- Turns a crank that drives the elbow of a small robot arm, from a belt pulley beside the shoulder.
- Datum: middle of the crank, on the axis; plus is toward the pulley.
- Crank: 8 mm wide, 12.02 mm bore, 4 mm cross pin through the middle.
- Two 12 mm bearings of the upper arm end at ±21.1 mm. The arm swings on them and must not be clamped.
- A 20 mm bearing in the turret wall has its inner ring from 27 to 34 mm.
- A spacer follows, then a pulley from 37 to 54.5 mm with a 20 mm bore and a 6 × 6 × 14 mm key.
- An encoder magnet with an 8 mm spigot, 5 mm long, sits in the pulley end.
- Peak torque 6.8 Nm; belt pull 240 N.
- 100 a year.

Bores of 12 and 20 mm in a line make this a stepped turned shaft. C45 steel suits the key and the cross pin.

The 12 mm end runs from −21.1 to 21.6 mm. Its shoulder therefore stands 0.5 mm clear of the nearer arm bearing. That gap alone doesn't let the bearings slide: a bearing's bore may be 11.992 mm, and an end of 12.00 mm could sit 0.008 mm tight in it. The end is therefore drawn at 11.985 mm and turned to 11.98 to 11.99 mm; both bearings slide with 0.002 to 0.02 mm of play. The crank's 12.02 mm bore has 0.03 to 0.04 mm of play on it, so it is the cross pin that holds the crank. A 23 mm collar ends at 27 mm and locates the turret bearing. From there a 20 mm journal runs to 54 mm, through bearing, spacer and pulley.

The cross pin is the tightest place: 6.8 Nm across 12 mm is 570 N on each side, or 45 MPa in a 4 mm pin. Torsion in the shaft, less the pin's hole, is about 28 MPa before the notch effect.

The keyseat is 3.5 mm deep. The magnet's bore, 8 mm wide and 6 deep, leaves 2.5 mm of steel under it.

The part in CadQuery (millimetres):

```python
"""Crank shaft. The upper arm's two bearings slide on its 12 mm end, and its shoulder stands clear of them."""

import cadquery as cq

GAP_Y = 27
CHEEK_Y = 37
TEETH_Z = (1.5, 17.5)
UPPER_Y = 20
FLANGE = 1.1
END_PLAY = 0.5
SLIDE_D = 11.985                                    # turned to 11.98 to 11.99, since a bearing's bore may be 11.992

PULLEY_END, KEY, KEY_X, KEY_Z = CHEEK_Y + TEETH_Z[1] - 0.5, 6, 6.5, (CHEEK_Y + 1, CHEEK_Y + 15)


def keyseat():
    """For a key DIN 6885 A 6 x 6 x 14."""
    return (
        cq.Workplane("YZ", origin=(KEY_X, 0, sum(KEY_Z) / 2))
        .slot2D(KEY_Z[1] - KEY_Z[0], KEY, 90)
        .extrude(KEY)
    )


end, shoulder = -UPPER_Y - FLANGE, UPPER_Y + FLANGE + END_PLAY
shaft = (
    cq.Workplane("XZ")
    .polyline([
        (0, end), (5.5, end), (SLIDE_D / 2, end + 0.5), (SLIDE_D / 2, shoulder),
        (7.25, shoulder), (7.25, 24), (11.5, 24), (11.5, GAP_Y), (10, GAP_Y),
        (10, PULLEY_END - 0.5), (9.5, PULLEY_END), (0, PULLEY_END),
    ])
    .close()
    .revolve(360, (0, 0), (0, 1))
)
magnet = cq.Workplane("XY", origin=(0, 0, PULLEY_END)).circle(8 / 2).extrude(-6)    # for the encoder's magnet
cross_hole = cq.Workplane("XZ").circle(4 / 2).extrude(6, both=True)

result = shaft.cut(magnet).cut(keyseat()).cut(cross_hole)
```
